- Upright of a glazed bookcase door, on the side that carries lock and handle.
- Datum: its outer edge at mid-height, on the front face; x toward the glass, y back, z up.
- Door 601 high. The stop behind it is at y 20.
- The rails at top and bottom are 49 wide and 20 thick. Their ends have a tenon 7 thick, from y 6, and 36 high, that reaches to x 0.
- The visible glass starts at x 49. The leaded panel, 6 thick, starts at x 38.5 and needs 1 mm of putty on both faces and a bead behind.
- A bought lock, 8 thick, lies on the back, with its key pin at x 20, z -5. It reaches down to z -21.
- The handle's M4 stud comes through at x 20, z -29, with a washer 9 across. Pull: 100 N.
- 100 a year.

Glass, lock and handle all need room in one narrow strip. The stile is oak, 49 wide and 20 thick, routed from planed stock.

Behind, a rebate 13 wide and 14 deep holds the panel. After 6 of panel and 2 of putty it leaves 6 for the bead. The panel has 2.5 of room at its edge. Open slots at both ends, 7.2 wide, take the rails' tenons across the full width, which gives long glue faces.

The keyway is 7 x 16, with pilots for four lock screws round it. The stud's hole is 4.5. From behind it is opened to 14 across and 6 deep, so that washer and nut are sunk; its edge passes 1 mm under the lock. The 14 of wood left in front takes the pull: 100 N under the washer is 2.1 MPa.

The part in FreeCAD (millimetres):

```python
"""Lock stile. Here x = 0 is the edge at the visible glass, so the brief's x is this x + 49; y and z are the same."""

import FreeCAD as App
import Part
from FreeCAD import Vector

FIT = 0.2  # play in glued joints
LOCK_SCREW = (3, 20)
TOP_Z = 926
KEYWAY = (16, 7)
LOCK_THICK = 8
FRONT = 14
CASE_HALF = 288
CASE_SIDE = 15
BASE = 15
CASE_INNER = CASE_HALF - CASE_SIDE
CASE_Z = TOP_Z + BASE
FRIEZE_Z = 1545
DOOR_GAP, DOOR_THICK, FRAME = 1.5, 20, 49
DOOR_HALF, DOOR_HALF_HIGH = CASE_INNER - DOOR_GAP, (FRIEZE_Z - CASE_Z) / 2 - DOOR_GAP
SIGHT_X, SIGHT_Z = DOOR_HALF - FRAME, DOOR_HALF_HIGH - FRAME
REBATE = 13
REBATE_Y = 6
BRIDLE = 7
TO_PIN, PULL_Z, PLATE_KEY = 20, -29, 24
PULL_X = TO_PIN - DOOR_HALF  # on the line of the lock's key pin
DOOR_LOCK_SCREWS = [(x, y) for x in (-11, 27) for y in (-10, 14)]
POST_HOLE = 4.5
NUT_ROOM = 14


def stile():
    """Rebated behind for the glass, and slotted at each end for the rails' tenons."""
    outline = [
        (0, 0),
        (-FRAME, 0),
        (-FRAME, DOOR_THICK),
        (-REBATE, DOOR_THICK),
        (-REBATE, REBATE_Y),
        (0, REBATE_Y),
        (0, 0),
    ]
    wire = Part.makePolygon([Vector(x, y, -DOOR_HALF_HIGH) for x, y in outline])
    piece = Part.Face(wire).extrude(Vector(0, 0, 2 * DOOR_HALF_HIGH))
    slot_z = SIGHT_Z + REBATE
    slot = Part.makeBox(
        FRAME, BRIDLE + FIT, DOOR_HALF_HIGH - slot_z,
        Vector(-FRAME, REBATE_Y, slot_z),
    )
    return piece.cut(slot).cut(slot.mirror(Vector(0, 0, 0), Vector(0, 0, 1)))


x, key = PULL_X + SIGHT_X, PULL_Z + PLATE_KEY + KEYWAY[1] / 2
along_y = Vector(0, 1, 0)

r = KEYWAY[1] / 2
top, bottom = key - r, key - KEYWAY[0] + r
keyhole = Part.Face(Part.Wire([
    Part.LineSegment(Vector(x + r, 0, bottom), Vector(x + r, 0, top)).toShape(),
    Part.Arc(Vector(x + r, 0, top), Vector(x, 0, top + r), Vector(x - r, 0, top)).toShape(),
    Part.LineSegment(Vector(x - r, 0, top), Vector(x - r, 0, bottom)).toShape(),
    Part.Arc(Vector(x - r, 0, bottom), Vector(x, 0, bottom - r), Vector(x + r, 0, bottom)).toShape(),
])).extrude(Vector(0, DOOR_THICK, 0))
post_hole = Part.makeCylinder(POST_HOLE / 2, DOOR_THICK, Vector(x, 0, PULL_Z), along_y)
nut_room = Part.makeCylinder(NUT_ROOM / 2, DOOR_THICK - FRONT, Vector(x, FRONT, PULL_Z), along_y)

# Pilot holes, measured from the back of the lock
screw_d, screw_length = LOCK_SCREW
pilots = [
    Part.makeCylinder(
        round(0.7 * screw_d, 1) / 2,
        screw_length + 0.6,
        Vector(x - across, DOOR_THICK + LOCK_THICK, PULL_Z + PLATE_KEY + up),
        Vector(0, -1, 0),
    )
    for up, across in DOOR_LOCK_SCREWS
]

result = stile()
for hole in [keyhole, post_hole, nut_room] + pilots:
    result = result.cut(hole)
result = result.removeSplitter()
Part.show(result)
```
